Between a gripper's left sliding jaw and its finger sits this carrier, 1,500 a year. Heights are from its seat on the sliding jaw, lengths outward from the gripper's centre when closed. The seat starts at 17.5 mm and has M6 threads at 24 and 44 mm, and at 34 mm a cross groove 8 mm wide and 3 mm deep, with a 6 mm pin standing in its middle. The seat lies in a slot 15 mm wide whose banks rise to 3 mm; a fixed lid near the centre rises to 5 mm. The finger lies at 12 mm and is located by two 3 mm dowels at 34 mm, 16 mm apart. It grips 15 mm round work at 17 mm height with up to 850 N, with each jaw 0.5 mm short of closed. The work's end needs a floor at 10 mm; the opposite carrier leaves room for it, 12 mm long and from 6 to 10.3 mm high.

This is a stepped bar of C45, milled on two sides and oiled.

- **Foot:** 14.4 mm wide, to pass between the banks. Above 6 mm the bar widens to 24 mm and clears the lid by 1 mm.
- **Tenon:** 7.98 mm wide in the 8 mm groove, it takes the grip force. A 6.02 mm gap in it straddles the pin, which locates the carrier crosswise. The remaining 8.4 mm, bearing over about 2.2 mm of height, sees 850 / (8.4 x 2.2) = 46 MPa.
- **Floor:** a tongue 4 mm thick reaches 9 mm past the centre under the opposite carrier, so the work stands on one piece.
- **Backing:** a boss up to 15 mm has a 15.1 mm round seat. It is slightly larger than the work, so the finger alone centres it and the boss only limits tilting.

The dowels are pressed into reamed holes 3.5 mm deep.

CAD program (build123d, mm):

```python
"""Tongued jaw."""

from collections import namedtuple
from math import radians, tan
from build123d import *

Drilling = namedtuple("Drilling", "spots d depth thread tapped mouth", defaults=(0, 0, 0))
DRILL_POINT, REAM_STOCK = 140, 0.2
WORK_D = 15
GRIP_RESERVE = 0.5  # the work stops each jaw this far short of closed
EDGE = 0.3
M6_CLEAR = 6.6
KEY_X, KEY_W, KEY_DEPTH, JAW_PITCH = 34, 8, 3, 20
JAW_SPOTS = [(KEY_X - JAW_PITCH / 2, 0), (KEY_X + JAW_PITCH / 2, 0)]
CENTRING_PIN = (6, 8)
TOP_W, TOP_START, TOP_END = 24, 0.2, 49.8
FOOT_W, FOOT_H, FOOT_X = 14.4, 6, 18
BAR_H, BOSS_H, BOSS_X = 12, 15, 17
TENON_H, TENON_PLAY = KEY_DEPTH - 0.2, 0.02
PIN_SLOT_W = CENTRING_PIN[0] + TENON_PLAY  # the tenon straddles the centring pin
TONGUE_L = 9
TONGUE_T = 4
TONGUE_R = 3
BACKING_D = WORK_D + 0.1  # the fingers alone centre the work; this seat only keeps it from tilting
FINGER_DOWEL = (3, 8)
JAW_DOWELS = Drilling([(KEY_X, -8), (KEY_X, 8)], FINGER_DOWEL[0], 3.5, mouth=3.6)  # N7: the ISO 2338 m6 dowels are pressed in
UP = (Align.CENTER, Align.CENTER, Align.MIN)
DOWN = (Align.CENTER, Align.CENTER, Align.MAX)
FROM_X = (Align.MIN, Align.CENTER, Align.MIN)


def drill(face, holes, flat=False):
    """Cuts a Drilling into the part that is being built."""
    r = holes.d / 2
    with Locations(face), Locations(*holes.spots):
        Cylinder(r, holes.depth, align=DOWN, mode=Mode.SUBTRACT)
        if not flat:
            with Locations((0, 0, -holes.depth)):
                Cone(0, r, r / tan(radians(DRILL_POINT / 2)), align=DOWN, mode=Mode.SUBTRACT)
        if holes.thread:
            Cylinder(holes.thread / 2, holes.tapped, align=DOWN, mode=Mode.SUBTRACT)
        if holes.mouth:
            Cone(r - EDGE, holes.mouth / 2, holes.mouth / 2 - r + EDGE, align=DOWN, mode=Mode.SUBTRACT)


def pilot(holes):
    """The drilling that goes before a reamer."""
    return holes._replace(d=holes.d - REAM_STOCK, depth=holes.depth + 1, mouth=0)


def ream(face, holes):
    drill(face, pilot(holes))
    drill(face, holes, flat=True)


def block(x0, x1, width, z0, z1, mode=Mode.ADD):
    """Adds or cuts a block that is centred across Y."""
    with Locations((x0, 0, z0)):
        Box(x1 - x0, width, z1 - z0, align=FROM_X, mode=mode)


def intermediate_jaw():
    """What both intermediate jaws share."""
    with BuildPart() as jaw:
        half = (KEY_W - TENON_PLAY) / 2
        block(KEY_X - half, KEY_X + half, FOOT_W, -TENON_H, 0)
        block(KEY_X - half, KEY_X + half, PIN_SLOT_W, -TENON_H, 0, Mode.SUBTRACT)
        chamfer(jaw.edges().group_by(Axis.Z)[0], EDGE)
        block(FOOT_X, TOP_END, FOOT_W, 0, FOOT_H)
        block(TOP_START, TOP_END, TOP_W, FOOT_H, BAR_H)
        block(TOP_START, BOSS_X, TOP_W, BAR_H, BOSS_H)
        with Locations((-GRIP_RESERVE, 0, FOOT_H + TONGUE_T)):
            Cylinder(BACKING_D / 2, BOSS_H, align=UP, mode=Mode.SUBTRACT)
        with Locations(*JAW_SPOTS):
            Hole(M6_CLEAR / 2)
        ream(Plane.XY.offset(BAR_H), JAW_DOWELS)
    return jaw.part


with BuildPart() as jaw:
    add(intermediate_jaw())
    block(-TONGUE_L, TOP_START, TOP_W, FOOT_H, FOOT_H + TONGUE_T)
    fillet(jaw.edges().filter_by(Axis.Y).group_by(Axis.X)[0].sort_by(Axis.Z)[-1], TONGUE_R)

result = jaw.part
```
